This is the structural shell of a prosthetic thumb, which has one powered joint and a soft rubber end. 200 are needed each year.

Positions in mm from the thumb's knuckle axis; z runs out along the thumb, y to its back, x across.
- It bolts to a steel carrier whose face is at z 3.5, with M1.6 threads at x ±3.5, y 3.8.
- The thumb bends round a fixed gear wheel, 4 wide and centred on x 0, whose hump reaches into the housing's root, to z 5.7 and y 5.8.
- A plastic cap covers the back of the knuckle. Its tab, 3.4 wide and centred on x 0, enters the housing's face between y 17.1 and 18.15 and reaches z 6.3.
- It slides over a gearmotor 10 across, axis at y 12, rear end at z 38.3. Two thin leads come back from that end to the knuckle.
- The rubber end starts at z 30, and its pad is centred at z 71.5. Two M2 x 8 countersunk screws hold it, entering along x at y 13, z 49 and 54, with their heads 5.8 from the middle.
- Pinching puts 17 N on the palm side at z 58. A knock puts up to 30 N sideways on the pad.

The thumb needs a stiff core right out to its pad, or the rubber would fold in a pinch. I mill tube and core as one piece from 7075 and anodise it black.

The tube has a 10.1 mm bore for the motor and an 8 mm room behind it, where the leads turn into a side channel. It ends at z 42.5, with 2.6 mm of solid metal behind that room. Shallow flats sunk in its sides leave about 1.1 mm of wall.

From there a tongue, 6 mm wide and 7 mm deep, runs to z 69, just short of the pad's centre. The sideways knock is its worst case: 30 N × 22.5 mm = 675 N mm at the first screw hole, on 29 mm³, or 23 MPa. Its size is set by the two M2 threads through it, which get about 5 mm of engagement.

The tongue's end is rounded as seen from the side, so that the rubber slides on. That alone would leave the edges of its two flat sides, at x ±3, and the rim of the tube's end, at z 42.5, sharp, and they could cut the rubber from inside. So they are rounded to 0.5 mm, along the tongue, round its end and all round the rim.

The part in FreeCAD (millimetres):

```python
"""Thumb housing."""

import math

import FreeCAD as App
import Part
from FreeCAD import Vector

CLEAR = {1.6: 1.8, 2: 2.2, 2.5: 2.7, 3: 3.2}
MOTOR_D, MOTOR_Y, MOTOR_FACE = 10, 12, -3.5
MOTOR_L = 41.8
SEAM, SCREW_SEAT, FLANGE_END, FLANGE_Y = 3.5, 6.2, 8, 1.8
ROOT_SCREWS = [(3.5, 3.8), (-3.5, 3.8)]
SLIT = (-6, 6, 17.5, 21, FLANGE_END - 0.9, FLANGE_END)  # across the housing's back
HUMP_ROOM, KEYWAY = (-2.2, 2.2, 0, 8, SEAM, 5.8), (-2.6, 2.6, 15, 18.2, SEAM, 6.5)
CHANNEL_D = 3.2
LEAD_CHANNEL = (3.4, 8.9)
LEAD_ROOM = (8, 1.5)  # diameter and depth of the room behind the motor, where the leads turn to their channel from whichever side they leave it
DIGIT_R = 7.2
THUMB_TUBE = 42.5
THUMB_TONGUE = 69
THUMB_SCREWS = (49, 54)
TONGUE_X = 3
TONGUE_Y = 13
EDGE_R = 0.5  # on the edges inside the rubber, so that they don't cut it
X, Z = Vector(1, 0, 0), Vector(0, 0, 1)


def outline(points, closed=True):
    """The edges through corners (u, v) or (u, v, radius)."""
    count = len(points)
    bends = []
    for i, p in enumerate(points):
        at = Vector(p[0], p[1], 0)
        if len(p) == 2:
            bends.append((at,))
            continue
        last, following = points[i - 1], points[(i + 1) % count]
        before = (Vector(last[0], last[1], 0) - at).normalize()
        after = (Vector(following[0], following[1], 0) - at).normalize()
        half_angle = before.getAngle(after) / 2
        reach = p[2] / math.tan(half_angle)
        middle = (before + after).normalize() * (p[2] / math.sin(half_angle) - p[2])
        bends.append((at + before * reach, at + middle, at + after * reach))
    edges = []
    for i, bend in enumerate(bends):
        if len(bend) == 3:
            edges.append(Part.Arc(*bend).toShape())
        if closed or i < count - 1:
            edges.append(Part.LineSegment(bend[-1], bends[(i + 1) % count][0]).toShape())
    return edges


def round_back(points, half):
    """A wire through corners, closed by a half circle around the motor's axis."""
    back = Part.Arc(Vector(half, MOTOR_Y, 0), Vector(0, MOTOR_Y + half, 0), Vector(-half, MOTOR_Y, 0))
    return Part.Wire(outline(points, closed=False) + [back.toShape()])


def prism(axis, points, start, end):
    """Extrudes corners, drawn in (y, z) or (x, y), along x or z."""
    way, turn = {"x": (X, App.Rotation(Vector(1, 1, 1), 120)), "z": (Z, App.Rotation())}[axis]
    solid = Part.Face(Part.Wire(outline(points))).extrude(Z * (end - start))
    solid.Placement = App.Placement(way * start, turn)
    return solid


def corners(u0, u1, v0, v1, r):
    return [(u0, v0, r), (u1, v0, r), (u1, v1, r), (u0, v1, r)]


def block(x0, x1, y0, y1, z0, z1):
    return Part.makeBox(abs(x1 - x0), abs(y1 - y0), abs(z1 - z0), Vector(min(x0, x1), min(y0, y1), min(z0, z1)))


def rod(at, way, d, length):
    return Part.makeCylinder(d / 2, length, Vector(*at), way)


def tube_section(z, half, palm, corner):
    """Round at the back, squarer on the palm side, where the leads run."""
    section = round_back([(-half, MOTOR_Y), (-half, palm, corner), (half, palm, corner), (half, MOTOR_Y)], half)
    return section.translated(Vector(0, 0, z))


def tube(end, palm=4.9, corner=4.4):
    return Part.makeLoft([tube_section(FLANGE_END, DIGIT_R - 0.15, 4.9, 6.4), tube_section(end, 6, palm, corner)], True, True)


def housing_root(body, motor_length):
    """Flange, screw seats, motor bore, the leads' channel and the keyway for the cap's tab."""
    flange = round_back([(-DIGIT_R, MOTOR_Y), (-DIGIT_R, 6), (-5.8, FLANGE_Y, 1.8), (5.8, FLANGE_Y, 1.8), (DIGIT_R, 6), (DIGIT_R, MOTOR_Y)], DIGIT_R)
    flange = Part.Face(flange.translated(Z * SEAM)).extrude(Z * (FLANGE_END - SEAM))
    body = body.fuse(flange).removeSplitter()
    cuts = []
    for x, y in ROOT_SCREWS:
        cuts.append(block(math.copysign(1.8, x), 3 * x, 0, 5.5, SCREW_SEAT, FLANGE_END + 1))
        cuts.append(rod((x, y, SEAM), Z, CLEAR[1.6], SCREW_SEAT - SEAM))
    cuts.append(block(*HUMP_ROOM))
    cuts.append(block(*SLIT))
    cuts.append(prism("z", corners(*KEYWAY[:4], 0.85), *KEYWAY[4:]))
    depth = MOTOR_FACE + motor_length + 0.1 - SEAM
    cuts.append(rod((0, MOTOR_Y, SEAM), Z, MOTOR_D + 0.1, depth))
    cuts.append(rod((0, MOTOR_Y, SEAM), Z, LEAD_ROOM[0], depth + LEAD_ROOM[1]))
    cuts.append(rod((*LEAD_CHANNEL, SEAM), Z, CHANNEL_D, depth + LEAD_ROOM[1]))
    for tool in cuts:
        body = body.cut(tool)
    return body


def thumb_stem():
    """The thumb's tube and the tongue that carries its tip."""
    stem = tube(THUMB_TUBE, 5.9, 3.3)
    end = max(stem.Faces, key=lambda f: f.CenterOfMass.z)
    stem = stem.makeFillet(EDGE_R, end.Edges)  # the rim of the tube's end
    for side in ((6.2, 9), (-9, -6.2)):
        stem = stem.cut(prism("x", corners(6.5, 16.5, 13, THUMB_TUBE + 3, 3), *side))  # sunk panels
    palm, back = TONGUE_Y - 3.5, TONGUE_Y + 3.5
    tongue = prism("x", [(palm, THUMB_TUBE), (palm, THUMB_TONGUE, 2.4), (back - 2, THUMB_TONGUE, 2.4), (back, THUMB_SCREWS[1] + 3, 5), (back, THUMB_TUBE)], -TONGUE_X, TONGUE_X)
    stem = stem.fuse(tongue).removeSplitter()
    # The edges of the tongue's flat sides, in one run from the tube round the end and back
    edges = [e for e in stem.Edges if abs(e.CenterOfMass.x) > TONGUE_X - 0.1 and e.CenterOfMass.z > THUMB_TUBE + 0.1]
    return stem.makeFillet(EDGE_R, edges)


housing = housing_root(thumb_stem(), MOTOR_L)
for z in THUMB_SCREWS:
    housing = housing.cut(rod((-4, TONGUE_Y, z), X, 2, 8))

result = housing.removeSplitter()
Part.show(result)
```
